On the side of a drone's battery cage, this part carries the power socket that the operator plugs in at every battery change. It bridges the outer faces of two upright posts, 7.94 mm wide and 98 mm apart between centres, which have M3 threads 16 mm above and below the datum, the point midway between them; the socket's two 3.4 mm ear holes lie level with the datum, 8 mm to its tail side and 36 mm to its nose side, and the battery stands 10 mm behind the plane of the posts' faces. The plug is pushed up from below with about 100 N, spray and wash water get everywhere, and the yearly need is 300.

A flat plate across the posts is enough. It is laser-cut from 2.28 mm 5052-H32, 107 x 44 mm with 4 mm corners, and powder-coated.

Four M3 screws in 3.4 mm holes hold it to the posts. The socket sits 14 mm off centre, so the 100 N push puts about 32 N on each of the two nearer screws. The plate ends 4.5 mm beyond the hole centres.

With the battery behind it, nobody can hold a nut there. Two M3 self-clinching nuts are pressed into the back instead, and the socket can be changed from outside. The nuts stand 1.5 mm proud, well within the 10 mm gap. Their 4.2 mm seats are drilled, because a clinch nut needs a truer hole than the laser leaves.

The part in CadQuery (millimetres):

```python
"""Socket plate. Spans the right posts; z stands out from them."""

import cadquery as cq

BOTH = (1, -1)
CLEAR = {3: 3.4, 4: 4.5, 5: 5.5, 6: 6.6, 2.9: 3.2, 4.2: 4.5}  # clearance holes
SHEET_T = 2.28
CLINCH = {3: {"hole": 4.2, "d": 6.3, "height": 1.5}, 4: {"hole": 5.4, "d": 7.9, "height": 2}}
POST_X = 49
CAGE_L = 107
CAGE_R = 4
PLUG_X = 14
PLUG_SCREW_GAP = 44
PLUG_PLATE_H = 44
PLUG_PLATE_SCREW_Z = 16


def corners(a, b):
    return [(i * a, j * b) for i in BOTH for j in BOTH]


PLUG_PLATE_SCREWS = corners(POST_X, PLUG_PLATE_SCREW_Z)
PLUG_PLATE_HOLES = [(PLUG_X + k * PLUG_SCREW_GAP / 2, 0) for k in BOTH]

result = (
    cq.Workplane("XY")
    .box(CAGE_L, PLUG_PLATE_H, SHEET_T, centered=(True, True, False))
    .edges("|Z")
    .fillet(CAGE_R)
    .faces(">Z")
    .workplane(origin=(0, 0, SHEET_T))
    .pushPoints(PLUG_PLATE_SCREWS)
    .hole(CLEAR[3])
    .faces(">Z")
    .workplane(origin=(0, 0, SHEET_T))
    .pushPoints(PLUG_PLATE_HOLES)
    .hole(CLINCH[3]["hole"])
)
```
